This is the robot's face: a smooth coloured cap that turns and nods inside a fixed ring. Datum is the point where both head axes cross, with heights along the pan axis.

The ring's socket is a sphere of radius 193.3 about that point. Its upper lip lies 54.8° from the pan axis. The cap pans 60° each way and nods 15° each way about the x axis, where a hand can push it 1.5° further, onto its stops. Its edge must stay behind the lip. Inside, a carrier on the nod axis offers four M3 threads, square to the surface, 66° from the pan axis and 10° either side of +x and −x. No screw may show. Two upright slit eyes, 44 × 11 mm and 74 mm apart as seen along the pan axis, are centred 104 mm ahead of it, toward −y, and fitted from inside.

Visitors will drag a hand over it: up to 11 N m about either axis. Keep it light, since a small servo holds it up. 30 a year.

For the gap to stay constant in every pose, the outside must be a sphere about the crossing point. A radius of 191 mm leaves 2.3 mm to the socket.

The edge lies 71.5° from the pan axis. At a full nod of 15° it comes to 56.5°, and pushed onto its stop, at 16.5°, it comes to 55°, still just behind the lip at 54.8°. An edge at 70° would do for the nod alone, but on the stop it would come to 53.5°, which is 1.3° past the lip. The further 1.5° adds 15 g and lets the edge hang 5 mm lower: on the stop it sweeps down to 7 mm above the datum. I ask the wiring's designer to clip any leads there clear of it, above all the stop button's, behind the head. As 71.5° is still short of the equator, the cap also draws straight off a forming buck.

I thermoform it in polycarbonate, which is tough enough for visitors' hands, then rout the edge and the eyes and paint it. With a 2.3 mm wall it weighs about 0.42 kg.

The four 3.4 mm screw holes lie below the lip. Being close to the nod axis, they stay hidden when the head nods. A drag of 11 N m about the pan axis, at their radius of 174 mm, is 63 N in all, or 16 N a screw. About the nod axis it is harder on them: they stand only 30 mm to each side of it, so 11 N m is 91 N a screw. On a 3 mm screw in the 2.3 mm wall that is 13 MPa, and polycarbonate yields at about 60 MPa, so the holes hold. The eye openings are plain through cuts, so the eyes can be bonded from behind.

The part in CadQuery (millimetres):

```python
"""Dome."""

import math
import cadquery as cq


def polar(radius, degrees):
    return radius * math.cos(math.radians(degrees)), radius * math.sin(math.radians(degrees))


CLEAR = {2: 2.4, 2.5: 2.9, 3: 3.4, 4: 4.5, 5: 5.5, 6: 6.6}
DOME_R = 191
DOME_WALL = 2.3
DOME_SKIRT = 71.5  # keeps the edge behind the ring's lip, even on the nod stops
DOME_SCREW_POLAR, DOME_SCREW_ANGLES = 66, (-10, 10, 170, 190)
EYE_X, EYE_Y, EYE_LENGTH, EYE_WIDTH, EYE_TIP_R = 37, -104, 44, 11, 2.6


def on_dome():
    planes = []
    for a in DOME_SCREW_ANGLES:
        z, r = polar(1, DOME_SCREW_POLAR)
        x, y = polar(r, a)
        normal = cq.Vector(x, y, z)
        planes.append(cq.Plane(origin=normal * DOME_R, normal=normal))
    return planes


def eye_outline(side):
    """A slit that narrows to rounded ends, seen along the pan axis."""
    x = side * EYE_X
    half_length, half_width = EYE_LENGTH / 2 - EYE_TIP_R, EYE_WIDTH / 2 - EYE_TIP_R
    return (
        cq.Workplane("XY")
        .moveTo(x, EYE_Y + half_length)
        .threePointArc((x + half_width, EYE_Y), (x, EYE_Y - half_length))
        .threePointArc((x - half_width, EYE_Y), (x, EYE_Y + half_length))
        .close()
        .offset2D(EYE_TIP_R)
    )


inner_r = DOME_R - DOME_WALL
outer_edge = 90 - DOME_SKIRT
inner_edge = math.degrees(math.asin(polar(DOME_R, DOME_SKIRT)[0] / inner_r))

dome = (
    cq.Workplane("XZ")
    .moveTo(*polar(DOME_R, outer_edge))
    .threePointArc(polar(DOME_R, (90 + outer_edge) / 2), (0, DOME_R))
    .lineTo(0, inner_r)
    .threePointArc(polar(inner_r, (90 + inner_edge) / 2), polar(inner_r, inner_edge))
    .close()
    .revolve(360, (0, 0), (0, 1))
)
for side in (1, -1):
    dome = dome.cut(eye_outline(side).extrude(DOME_R))
for plane in on_dome():
    dome = dome.cut(cq.Workplane(plane).circle(CLEAR[3] / 2).extrude(-2 * DOME_WALL))

result = dome
```
